Each free rear wheel of a pool robot needs a fixed axle. The wheel turns at about 40 rpm, under water, in chlorine or salt.

Datum: the outer face of the plastic pod that holds the axle. The pod has a 7.9 mm bore with a shoulder 24.5 mm inside the face. The wheel runs on two plastic bushes of 8.08 mm bore and measures 30 mm over their flanges; it wants 0.3 to 0.7 mm of end play. Beyond the outer flange there are 9.8 mm free under a cap for whatever keeps the wheel on. A dealer must be able to take the wheel off with a screwdriver.

Worst load: the robot, full of water, is set down on the outer edge of one wheel. That is 200 N, 39 mm outside the face. We use 40,000 a year.

Bending at the pod's face decides the strength: 200 N × 39 mm = 7,800 N mm. On an 8 mm bar that gives 7,800 / 50 = 155 MPa, below the 200 MPa or so at which 316 yields. A 6 mm bar would see about 370 MPa and bend.

Bright bar in stainless 316 stands the water and is smooth enough for the bushes as it comes, so its running surface needs no turning. At 8 mm it is 0.1 mm over the pod's bore, and is pressed in to the shoulder.

The length follows from the stack: 24.5 in the pod, 30 for the wheel and 0.5 of play make 55 mm. The outer end has an M4 thread 11 mm deep. A screw clamps a washer against the axle's end, so tightening it can't pinch the wheel. Chamfers of 0.5 mm lead the axle into the pod and the bushes over it.

The model, in CadQuery:

```python
"""Stub axle. z = 0 is its inner end, on the bore's shoulder; the pod's outer face is at z = 24.5, and the wheel beyond it."""

import cadquery as cq

STUB_L = 55
AXLE_D = 8
END_CHAMFER = 0.5
TAPPED = 11
DRILLED = 14


def turned(*points):
    """A solid of revolution about z. A point is (r, z)."""
    return cq.Workplane("XZ").polyline(points).close().revolve(360, (0, 0), (0, 1))


def tapped_end(z):
    """An M4 hole in the end of a shaft, with the drill's point."""
    return turned((0, z), (2, z), (2, z - TAPPED), (1.65, z - TAPPED), (1.65, z - DRILLED + 1), (0, z - DRILLED))


result = (
    cq.Workplane("XY")
    .circle(AXLE_D / 2)
    .extrude(STUB_L)
    .edges("%CIRCLE")
    .chamfer(END_CHAMFER)
    .cut(tapped_end(STUB_L))
)
```
